A driverless cart has a rectangular platform frame, 600 × 900 mm outside. This is its left long side. Lengths run from the rear outer corner, heights from the underside.
- It meets the two 600 mm end members at square corners.
- Two cross bars, 100 mm wide, lie under it at 137 and 710 mm. They end 10 mm in from the outer face.
- Two round blocks, 25 mm across, stand on it 3 mm up, at 38 and 862 mm and 26 mm in. Each brings down up to 400 N.
- The deck's skirt hangs inside, 4 mm in from the outer face. Rivets of 6 mm hold it at 50, 250, 450, 650 and 850 mm, 22 mm up.
- A bumper hangs outside on an M6 screw at 880 mm, 21 mm up. The screw turns into a nut welded to the inside of the wall. When someone treads near one end of the bumper, the screw is pulled down with up to 1,400 N.
- Indoor use; 100 a year.

The part needs a wall for the deck and bumper and a shelf for the blocks. Hot-rolled angle gives both without folding, so I saw it from 40 × 40 × 3 mm S235. The blocks reach 38.5 mm in from the outer face, so a 40 mm leg just reaches past them.

Both ends are mitred at 45° across the shelf. The four members then close into a flat frame with one weld line per corner, and the walls meet at full length. Each block overlaps that line by 4 mm, so the weld is ground flush on top of the shelf before the block goes on.

The wall has five 6.2 mm rivet holes and one of the same size for the bumper's screw. At 1,400 N that screw presses on the wall with 1,400 / (6 × 3) = 78 MPa, so 3 mm is enough. The holes are drilled after the frame is welded, because welding would shift them.

The model, in CadQuery:

```python
"""Left edge. The origin is at mid-length, on the outer face and the underside; x runs to the rear, so the rear corner is at x = 450, and y runs inward.
CASTER_H, EDGE_Z, RIVET_Z and FLAP_PIVOT_Z are heights above the floor."""

import cadquery as cq

DECK_L = 900
MID_Y = DECK_L / 2
CASTER_H = 169
BAR_T = 8
EDGE, EDGE_T = 40, 3
EDGE_Z = CASTER_H + BAR_T
RIVET_Z, RIVET_HOLE = 199, 6.2
SIDE_RIVETS = [200 * k for k in range(-2, 3)]
FLAP_PIVOT_Y = 880
FLAP_PIVOT_Z = 198

length = DECK_L
rivets = SIDE_RIVETS
pivot = MID_Y - FLAP_PIVOT_Y

angle = (
    cq.Workplane("YZ")
    .polyline([(0, 0), (EDGE, 0), (EDGE, EDGE_T), (EDGE_T, EDGE_T), (EDGE_T, EDGE), (0, EDGE)])
    .close()
    .extrude(length / 2, both=True)
)
mitres = (
    cq.Workplane("XY")
    .polyline([(-length / 2, 0), (length / 2, 0), (length / 2 - EDGE, EDGE), (EDGE - length / 2, EDGE)])
    .close()
    .extrude(EDGE)
)
holes = (
    cq.Workplane("XZ")
    .pushPoints([(x, RIVET_Z - EDGE_Z) for x in rivets] + [(pivot, FLAP_PIVOT_Z - EDGE_Z)])
    .circle(RIVET_HOLE / 2)
    .extrude(12, both=True)
)

result = angle.intersect(mitres).cut(holes)
```
